Where the tether leaves the crawler's plug it runs in a soft polyurethane hose, 17 mm across. Crews bend it sharply over that edge, and the hose flattens and kinks. We want something around it that keeps it round for at least 70 mm past the plug, yet lets it bend any way.

It sits on the plug's stem, which is 20.3 mm across and 24 mm long, and rises from a collar 30 mm across. Measure from that collar, and stay within its diameter. The tether itself carries the pull, so this part sees only bending and scraping. It must stay on the stem without screws, and have no end that digs into the hose. Silt has to wash out of it. 200 a year.

An open coil suits this: it backs the hose all round, hardly resists bending, and lets silt fall through. A rubber boot would be smoother, but it needs a mould and traps grit.

I coil it from 2 mm stainless spring wire, with a mean diameter of 22 mm. That makes 24 mm outside, within the collar, and 20 mm inside, 1.5 mm clear of the hose. The stem is 0.3 mm larger than the coil, so the first turns are twisted on and grip it. Opening them costs 190,000 x 2 x 0.3/22² = 235 MPa, which spring wire takes easily.

Ten turns at a pitch of 10 mm leave gaps of 8 mm. One and a half closer turns at 3 mm then finish the free end as a firm ring, which spreads the load of a bent hose. Cut square, the wire's free end would dig its edge into a hose that bends over it, and the turn 3 mm behind wouldn't keep the hose off. So that end is rounded to a full radius of 1 mm, without burrs. The whole is about 106 mm long, and reaches some 80 mm past the stem.

The model, in FreeCAD:

```python
"""Tail spring. z runs toward the free end, from the wire's centre at its start, 1 mm above the collar."""

import math

import FreeCAD as App
import Part
from FreeCAD import Vector

COIL_R = 11
COIL_WIRE = 2
COIL_PITCH = 10
COIL_TURNS = 10
END_PITCH, END_TURNS = 3, 1.5  # the close coils at the spring's top


def coil_point(turn, z):
    angle = 2 * math.pi * turn
    return Vector(COIL_R * math.cos(angle), COIL_R * math.sin(angle), z)


height = COIL_PITCH * COIL_TURNS
points = [coil_point(k / 16, COIL_PITCH * k / 16) for k in range(round(16 * COIL_TURNS))]
points += [coil_point(k / 16, height + END_PITCH * k / 16) for k in range(round(16 * END_TURNS) + 1)]
curve = Part.BSplineCurve()
curve.interpolate(points)
path = curve.toShape()
start, end = path.FirstParameter, path.LastParameter

# the path in 46 pieces of equal length
params = [start] + [curve.parameterAtDistance(path.Length * k / 46, start) for k in range(1, 46)] + [end]
spine = Part.Wire([curve.toShape(a, b) for a, b in zip(params, params[1:])])
profile = Part.Wire([Part.Circle(path.valueAt(start), path.tangentAt(start), COIL_WIRE / 2).toShape()])
spring = spine.makePipeShell([profile], True, False)

# the free end's full radius, free of burrs
# drawn a hair under the wire's radius, so that the two solids fuse cleanly
tip = Part.makeSphere(COIL_WIRE / 2 - 0.01, path.valueAt(end), path.tangentAt(end))

result = spring.fuse(tip)
Part.show(result)
```
